Four upright posts form the corners of a welded underwater frame. Each also carries a float on its outer side. Heights are from the post's foot, and directions are measured from the outward float axis.

- Foot: rests on a flat arm 25 mm wide, with a 5 mm drain hole on the post's axis.
- Top: a turned stud closes it, with a plug 19.6 mm in diameter and 12 mm long and a 25 mm shoulder resting at 395 mm.
- Float carrier: an 18 mm tube crosses the post at 268 mm and is welded where it enters and leaves.
- Two side rails are welded on at 295 mm, at 135° to either side; their ends are 38 mm high.
- Loads: 750 N along the post, and 250 N in any direction across the float's axis, 152 mm out from the post's.
- The post may flood, but must breathe, and drain on deck.
- Forty a year, for sea water.

A round tube takes load from any side and needs no special end for rails that arrive at an angle. I use 316L tube, whose low carbon keeps the welds sound in sea water, 25 mm outside with a 2.5 mm wall, sawn square to 395 mm. Its 20 mm bore leaves the stud's plug 0.2 mm all round.

The weak place is the float carrier's crossing. A hole of 18.25 mm through both walls gives the 18 mm tube a close fit for welding, but removes more than half of the post's wall at that height. Welding the carrier into both rims bridges the gap, and this joint should be proved with the 250 N side load.

A 4 mm vent in one wall, at 250 mm, lies just below the crossing and 45° from the float's axis, clear of the rails. Air leaves there as water enters at the foot. The air above the vent, about a third of the tube, stays trapped until depth squeezes it.

CAD program (build123d, mm):

```python
"""Post."""

from build123d import *

TUBE_D = 25
POST_WALL = 2.5
ANGLE = 25
VENT_D, VENT_Z, VENT_TURN = 4, 275, 45
PLATE_Z = 425
STUD_COLLAR = 5
POST_L = PLATE_Z - STUD_COLLAR - ANGLE
FLOAT_Z = 293
BOSS_HOLE = 18.25
ON = (Align.CENTER, Align.CENTER, Align.MIN)

with BuildPart() as post:
    Cylinder(TUBE_D / 2, POST_L, align=ON)
    Hole(TUBE_D / 2 - POST_WALL)
    with Locations(Pos(0, 0, FLOAT_Z - ANGLE) * Rot(0, 90, 0)):
        Cylinder(BOSS_HOLE / 2, 2 * TUBE_D, mode=Mode.SUBTRACT)
    with Locations(Pos(0, 0, VENT_Z - ANGLE) * Rot(0, 0, VENT_TURN) * Rot(0, 90, 0)):
        Cylinder(VENT_D / 2, TUBE_D, align=ON, mode=Mode.SUBTRACT)

result = post.part
```
